- A short shaft in a robot's wrist that takes the drive from a mitre gear to a toothed belt. Three per robot, 1,200 a year.
- Datum: the point where the two mitre gears' axes cross; distances run along the shaft.
- Mitre gear: 8 mm D-shaped bore. Its back, with shim, must rest at 21. The crossing shaft ends 10.5 mm from the datum.
- Ball bearing 17 × 30 × 10, from 24 to 34, the only support.
- Pulley: 8 mm D-shaped bore 10.2 deep, hub face at 34. It must clamp the bearing's inner ring, and an M4 countersunk screw through its front pulls it on.
- Torque up to 1.6 N m at 3,750 rpm, reversing.
- Grease on the gear's side, dry on the belt's.

Everything on this shaft is located along its length, so the steps do the work. It is C45, turned from both ends, 33.5 mm long.

A 20 mm collar from 21 to 24 is the fixed point. The gear's shim rests on one side of it and the bearing's inner ring on the other. The 17 mm journal is 0.009 mm over size for a press fit. It ends at 33.8, 0.2 mm inside the bearing's face, so the pulley's hub presses on the ring and not on the shaft.

Both ends are 7.99 mm, to slide into the 8 mm bores, with a flat 0.6 mm deep to carry the torque. The pulley's end is the weaker, as it also has the M4 thread. Counting only the 6.8 mm circle inside the flat, 1.6 N m gives less than 30 MPa of shear. C45 needs no hardening for that. An oil film keeps off rust.

The model, in build123d:

```python
"""Cross shaft. A mitre gear on one end, a pulley on the other; z counts from the gears' apex."""

import math
from dataclasses import dataclass
from build123d import *

X, Y, Z = Vector(1, 0, 0), Vector(0, 1, 0), Vector(0, 0, 1)
ORIGIN = Vector(0, 0, 0)
PITCH = {3: 0.5, 4: 0.7, 5: 0.8, 6: 1.0, 8: 1.25, 10: 1.5}  # metric coarse threads
GRIP = 0.009  # a dowel (m6) or a bearing's journal (m5) is this much over its size
SLIP = 0.01  # gears, pulleys and floating rings slide on with this much play


def across(axis, at=0.0):
    """The plane square to an axis: (y, z) across X, (x, z) across Y, (x, y) across Z."""
    axis = Vector(*(abs(v) for v in axis))
    origin = axis * at if isinstance(at, (int, float)) else Vector(at)
    return Plane(origin, x_dir=Y if axis == X else X, z_dir=-Y if axis == Y else axis)


def rounded(corners):
    """A polygon of corners (u, v) or (u, v, radius)."""
    face = Face(Wire.make_polygon([c[:2] for c in corners]))
    for c in corners:
        if len(c) > 2:
            face = face.fillet_2d(c[2], [face.vertices().sort_by_distance(c[:2])[0]])
    return face if face.normal_at().Z > 0 else -face


def turned(profile, axis=Z, centre=ORIGIN):
    """A profile of corners (radius, height) or (radius, height, fillet), revolved about an axis."""
    plane = Plane(centre, x_dir=across(axis).x_dir, z_dir=axis)
    return Solid.revolve(plane * (Plane.XZ * rounded(profile)), 360, Axis(centre, axis))


def block(x0, x1, y0, y1, z0, z1):
    return Solid.make_box(x1 - x0, y1 - y0, z1 - z0, Plane((x0, y0, z0)))


def toward(point, way, x_dir=None):
    """The place of a piece whose own z points along way."""
    return Plane(point, x_dir=x_dir or across(way).x_dir, z_dir=way).location


@dataclass
class Holes:
    """Holes that are drilled, tapped (d is the thread) or reamed; sink (diameter, depth) is a counterbore."""
    name: str
    way: Vector
    points: list
    kind: str
    d: float
    depth: float
    through: bool = False
    sink: tuple = None
    above: float = 0
    spare: float = 1.5  # the drill goes this much deeper than the reamer, and at least so much deeper than the tap
    fine: float = None  # pitch, if not the coarse one
    tip: float = 140  # the angle of the drill's point

    @property
    def pitch(self):
        return self.fine or PITCH.get(self.d, 0)

    @property
    def drill(self):
        return {"drill": self.d, "ream": self.d - 0.2, "tap": round(self.d - self.pitch + 0.001, 1)}[self.kind]

    @property
    def drill_depth(self):
        return self.depth + (0 if self.through else {"drill": 0, "ream": self.spare, "tap": max(3 * self.pitch, self.spare)}[self.kind])

    def solids(self):
        mouth = [(self.sink[0] / 2, self.above), (self.sink[0] / 2, -self.sink[1]), (self.d / 2, -self.sink[1])] if self.sink else [(self.d / 2, self.above)]
        pilot = [(self.drill / 2, -self.depth), (self.drill / 2, -self.drill_depth)] if self.drill_depth > self.depth else []
        point = 0 if self.through else self.drill / 2 / math.tan(math.radians(self.tip / 2))
        profile = [(0, self.above), *mouth, (self.d / 2, -self.depth), *pilot, (0, -self.drill_depth - point)]
        return [turned(profile, self.way, p) for p in self.points]

    def heads(self):
        """Where the heads of screws in these holes bear."""
        return [toward(p - self.way * (self.sink[1] if self.sink else 0), self.way) for p in self.points]

    def threads(self):
        return [{"male": False, "d": self.d, "pitch": self.pitch, "from": list(p), "to": list(p - self.way * self.depth)} for p in self.points]


def tapped(name, way, points, size, depth, **more):
    return Holes(name, way, points, "tap", size, depth, **more)


def journal_of(bearing):
    return bearing[0] + GRIP


def machine(*features):
    """Takes machined features off the part that is being built."""
    for feature in features:
        solids = feature.solids()
        for group in [solids] if isinstance(feature, Holes) else [[s] for s in solids]:
            add(group, mode=Mode.SUBTRACT)


MITRE = dict(module=1.25, teeth=20, face=4.5, back=21)  # back: mounting distance, with the shim
CROSS_BEARING = (17, 30, 10)
CROSS_X = dict(tip=10.5, collar=24, pulley=34, end=44)
JOURNAL, FLAT_DEPTH, COLLAR_DIAMETER = 8, 0.6, 20


def shaft_profile(steps, bore=0.0, edge=0.3):
    """The half section of a shaft of steps (diameter, from, to), with lead-ins at its ends and where its diameter changes by a hair."""
    profile = [(bore / 2, steps[0][1])]
    for k, (d, a, b) in enumerate(steps):
        before, after = (steps[j][0] if 0 <= j < len(steps) else 0 for j in (k - 1, k + 1))
        profile += [(d / 2 - edge, a), (d / 2, a + edge)] if not before else [(d / 2, a + edge * (abs(d - before) < 0.1))]
        profile += [(d / 2, b - edge), (d / 2 - edge, b)] if not after else [(d / 2, b)]
    return profile + [(bore / 2, steps[-1][2])]


def shaft_flat(diameter, start, end, depth=FLAT_DEPTH):
    """What is milled off the +x side of a shaft along z."""
    return block(diameter / 2 - depth, diameter, -diameter, diameter, start, end)


CROSS_STEPS = [(JOURNAL - SLIP, CROSS_X["tip"], MITRE["back"]), (COLLAR_DIAMETER, MITRE["back"], CROSS_X["collar"]),
               (journal_of(CROSS_BEARING), CROSS_X["collar"], CROSS_X["pulley"] - 0.2), (JOURNAL - SLIP, CROSS_X["pulley"] - 0.2, CROSS_X["end"])]
CROSS_FLATS = [(JOURNAL, CROSS_X["tip"] - 1, MITRE["back"] - 1), (JOURNAL, CROSS_X["pulley"] + 1, CROSS_X["end"] + 1)]
END_TAP = tapped("pulley screw", Z, [Z * CROSS_X["end"]], 4, 9)

with BuildPart() as shaft:
    add(turned(shaft_profile(CROSS_STEPS)))
    add([shaft_flat(*flat) for flat in CROSS_FLATS], mode=Mode.SUBTRACT)
    machine(END_TAP)

result = shaft.part
```
